In a robot's wrist, an 8 mm shaft carries a bevel gear inside a housing wall and a belt pulley outside it; this part holds the shaft's bearings. Measured from the wall's outer face, the wall has a 40 mm bore and four M3 threads on a 48 mm circle. The gear's shim ends 26.5 mm inside, where an 8 x 22 x 11 double-row bearing must begin. The pulley starts 8.5 mm outside, with its belt centred at 14 mm. Up to 8.5 mm out, there is room for 58 mm across. At peak the belt pulls 250 N sideways and the gear pushes outward with about 60 N. The shaft must not slide inward into its mesh either. It turns at 4,000 rpm, in grease; 300 a year.

Gear mesh and belt both depend on this shaft running true, so I turn the part from C45 steel, with the pilot and the inner seat cut in one chucking.

The pilot is 39.97 mm and reaches 26.5 mm into the wall. The double-row bearing sits in its end, against a lip with an 18 mm bore that takes the gear's outward push. On that bearing alone the belt would act with a lever of 35 mm, or 8.8 N m. So a second bearing, 8 x 22 x 7, sits right under the pulley, 24.5 mm from the first, centre to centre.

It is pressed on the shaft and has 0.1 mm below it. Its floor stops the shaft from sliding inward, yet the two bearings never fight over position. A 30 mm boss holds it and ends at 7 mm, 1.5 mm short of the pulley. The 55 x 4 mm flange takes four M3 screws.

The part in CadQuery (millimetres):

```python
"""Bend cartridge."""

import cadquery as cq

LIGHT_FIT = 0.004
WRIST_SPLIT_Y = 35
WIDER = 20  # this part's wall has its outer face 20 mm further out
CARTRIDGE_D, CARTRIDGE_FLANGE_D, CARTRIDGE_FLANGE_T, CARTRIDGE_PCD = 40, 55, 4, 48
CARTRIDGE_BOSS_D = 30
CARTRIDGE_BOSS_H = 7
LIP_D = 18
SHIM_T = 0.5
PULLEY_BEARING_PLAY = 0.1  # under the bend shaft's outer bearing, whose seat keeps that shaft from sliding into its mesh
PINION_BEARING_OD, PINION_BEARING_WIDTH = 22, 11  # double-row angular ball bearing 30/8 C3
PULLEY_BEARING_OD, PULLEY_BEARING_WIDTH = 22, 7  # ball bearing 608
LARGE_MITRE_BACK = 28  # from the cone's apex
CLEARANCE = {3: 3.4, 4: 4.5, 5: 5.5, 6: 6.6, 8: 9, 10: 11, 16: 18}

PINION_BEARING_Y = LARGE_MITRE_BACK + SHIM_T


def bend_cartridge_profile():
    """It reaches 26.5 mm into the wall, whose outer face is z = 0, and has a second bearing under the pulley, pressed on the shaft until it is flush with the boss."""
    r = CARTRIDGE_D / 2 - 0.015
    step = PINION_BEARING_Y - WRIST_SPLIT_Y - WIDER
    pinion_seat = (PINION_BEARING_OD - LIGHT_FIT) / 2
    pinion_floor = step + PINION_BEARING_WIDTH
    seat, top = PULLEY_BEARING_OD / 2 + 0.005, CARTRIDGE_BOSS_H
    floor = top - PULLEY_BEARING_WIDTH - PULLEY_BEARING_PLAY
    return [
        (pinion_seat, step + 0.4),
        (pinion_seat + 0.4, step),
        (r - 0.6, step),
        (r, step + 0.6),
        (r, 0),
        (CARTRIDGE_FLANGE_D / 2, 0),
        (CARTRIDGE_FLANGE_D / 2, CARTRIDGE_FLANGE_T),
        (CARTRIDGE_BOSS_D / 2, CARTRIDGE_FLANGE_T),
        (CARTRIDGE_BOSS_D / 2, top),
        (seat + 0.4, top),
        (seat, top - 0.4),
        (seat, floor),
        (LIP_D / 2, floor),
        (LIP_D / 2, pinion_floor),
        (pinion_seat, pinion_floor),
    ]


cartridge = (
    cq.Workplane("XZ")
    .polyline(bend_cartridge_profile())
    .close()
    .revolve(360, (0, 0), (0, 1))
)

screw_holes = (
    cq.Workplane("XY")
    .polarArray(CARTRIDGE_PCD / 2, 45, 360, 4)
    .circle(CLEARANCE[3] / 2)
    .extrude(CARTRIDGE_FLANGE_T)
)

result = cartridge.cut(screw_holes)
```
